A small press hangs from a plate beside a turning dial, and this column holds the plate up. Its axis stands 70 mm to the left of the ram's axis and 185 mm behind it. It fits between a foot whose top is 907 mm above the floor and a plate whose underside is at 1,262. The ram pushes down with up to 2,030 N, so the column is pulled and bent by the same force at that offset. The dial's rim, 320 mm in radius about a point 280 mm to the right of the ram, must pass freely. The machine is built 20 times a year, with one column in each.

Stiffness decides here, not strength. An 80 x 60 mm steel bar, 355 long, sees 2,030 x 185 / 48,000 = 7.8 MPa from the rear offset, 2.2 from the side offset and 0.4 in tension. At the ram the bending lifts the press by 2,030 x 185² x 355 / (210,000 x 1,440,000) = 0.08 mm. The same bar in aluminium would give three times that.

Its nearest corner stays 26 mm outside the dial's rim. Bright flat bar has true sides as bought, so only the ends are worked. They are faced parallel, because any error there tilts the ram. Four M10 threads in each end, 50 x 36 mm apart, hold foot and plate without welding, which would distort the faces.

The model, in CadQuery:

```python
"""Press column. The origin is on the ram's axis, 1,303 mm above the floor; x points to the right, y to the rear and z up."""

import math
import cadquery as cq

PITCH = {3: 0.5, 4: 0.7, 5: 0.8, 6: 1.0, 8: 1.25, 10: 1.5, 12: 1.75, 16: 2.0}
TAP_DRILL = {3: 2.5, 4: 3.3, 5: 4.2, 6: 5.0, 8: 6.8, 10: 8.5, 12: 10.2, 16: 14.0}


def mid(span):
    return sum(span) / 2


TUBE = 60
FRAME_TOP = 850
PAD = (105, TUBE, 12)
DECK_T = 25
DECK = FRAME_TOP + PAD[2] + DECK_T
PRESS_Z = 1303
PRESS_PLATE_T = 16
NECK_T = 25
PRESS_COLUMN = ((-110, -30), (155, 215), (DECK + 20 - PRESS_Z, -PRESS_PLATE_T - NECK_T))


def tapped(body, face, d, length, grip):
    """Four blind tapped holes in an end face, with the tap drill two pitches deeper."""
    depth = math.ceil(length - grip + 1.5 * PITCH[d])
    return (
        body.faces(face)
        .workplane(centerOption="CenterOfBoundBox")
        .rarray(2 * 25, 2 * 18, 2, 2)
        .cboreHole(TAP_DRILL[d], d, depth, depth + 2 * PITCH[d])
    )


xs, ys, zs = PRESS_COLUMN
part = cq.Workplane("XY", origin=(mid(xs), mid(ys), mid(zs))).box(xs[1] - xs[0], ys[1] - ys[0], zs[1] - zs[0])
part = tapped(part, "<Z", 10, 30, 9.5)
part = tapped(part, ">Z", 10, 60, PRESS_PLATE_T + NECK_T)

result = part
```
